A 15.7 kg wire spool runs on when the feeder stops, and loose turns then tangle. We want a light, constant drag that nobody has to adjust.

There is a ring-shaped gap for it on the spool's spindle, 3 mm wide. On one side is the end of the turning plastic hub, Ø50.3 outside; on the other a fixed plastic keeper, Ø49. The fixed spindle through the middle is Ø36. The steel spool around it has a bore of Ø50.5, turns with the hub and is live at welding voltage, so the part must neither touch it nor conduct.

Dry and dusty, no oil. It should be cheap to replace with the spool off. 300 a year.

A soft ring that is a little too thick for its gap makes its own spring. Felt does this, doesn't conduct, runs dry on plastic and copes with dust.

I cut it from 4 mm felt for the 3 mm gap, so it is squeezed by a quarter and keeps pressing as it wears. The bore is 35.5 on the Ø36 spindle. That grip holds the ring still, and the rubbing stays on the hub's smooth end face.

The outside is cut to Ø49, the same as the keeper behind it. Stretched over the spindle it grows to about Ø49.5, which leaves 0.5 mm to the live spool, and about 0.3 mm at the top, where spool and hub hang by their play. Laser cutting needs no tool, so the thickness can change after the first trial if the drag is wrong. I give no drag torque: it depends on the felt's grade and has to be measured.

The part in OpenSCAD (millimetres):

```openscad
// Drag felt.

$fn = 96;

JOURNAL_D = 36;
FELT_D = 49;
FELT_BORE = JOURNAL_D - 0.5;
FELT_T = 4;

module felt_sketch() {
    difference() {
        circle(d = FELT_D);
        circle(d = FELT_BORE);
    }
}

linear_extrude(FELT_T)
    felt_sketch();
```
